Inside the welded deck of a movable lifting arm, four pieces tie the outrigger guides together and take the pedestal's bolts. Each fits between two guides, 60 mm square tubes lying on the deck's diagonals, and between a floor and a top plate 60 mm apart. The side plates begin 392 mm from the deck's centre. Six M16 bolts come down through the top plate on a 390 mm circle and reach 25 mm into these pieces; 3.7 kN m on the pedestal pulls the worst one with 6.3 kN. Seen from the centre, two of the pieces take one bolt, at 195 mm on their own axis. The other two take a pair, at 169 mm and 97.5 mm to each side. The machine must not tip, so mass is wanted in the deck. We use 240 a year.

A hollow member with nuts inside would hold the bolts, but the deck needs weight anyway. So I saw these from solid 100 × 60 mm flat bar in S235, which fills the height between the plates. Each weighs about 14 kg.

The ends are mitred at 45° to lie flat against the guides for welding; the length along the middle is 295 mm. With its centreline 190 mm from the deck's centre, the bar covers both bolt patterns. I tap all three M16 holes in every bar, though no position uses them all. One piece then fits all four places, as long as its threads face up. The threads are 30 mm deep for 25 mm of bolt. The outer holes keep about 12 mm of steel between thread and mitre.

The part in OpenSCAD (millimetres):

```openscad
/*
Cross member. All four are tapped alike, so that any of them fits anywhere.

The origin is the middle of the bar, 190 mm from the deck's centre; x points away from that centre, and the threads open upward at z = 30.
*/

$fn = 96;

eps = 0.01;

PITCH = 2;   // M16
GUIDE = 60;
// solid cross members, which are also the ballast
MEMBER_W = 100;
MEMBER_AT = 190;
MEMBER_THREAD = 30;
BASE_CIRCLE = 390;

SIDES = [-1, 1];
MEMBER_HOLES = [
    [BASE_CIRCLE / 2 - MEMBER_AT, 0],
    for (s = SIDES) [BASE_CIRCLE / 2 * cos(30) - MEMBER_AT, s * BASE_CIRCLE / 4]
];
MEMBER_L = 2 * MEMBER_AT - GUIDE * sqrt(2);


// How deep the tap drill goes for a blind thread.
function core_depth(depth) = depth + 3 * PITCH;


// What tap drill and tap take out below z = 0.
module blind_thread(size, depth) {
    core = size - PITCH;
    bottom = core_depth(depth);
    rotate_extrude()
        polygon([
            [0, eps],
            [size / 2, eps],
            [size / 2, -depth],
            [core / 2, -depth],
            [core / 2, -bottom],
            [0, -bottom - 0.3 * core]
        ]);
}


module blind_taps(places, z, size, depth) {
    for (p = places)
        translate([p[0], p[1], z])
            blind_thread(size, depth);
}


// Lies along y between two outrigger guides.
module mitred_bar(width, length) {
    polygon([
        [-width / 2, -(length - width) / 2],
        [width / 2, -(length + width) / 2],
        [width / 2, (length + width) / 2],
        [-width / 2, (length - width) / 2]
    ]);
}


difference() {
    linear_extrude(height = GUIDE, center = true)
        mitred_bar(MEMBER_W, MEMBER_L);
    blind_taps(MEMBER_HOLES, GUIDE / 2, 16, MEMBER_THREAD);
}
```
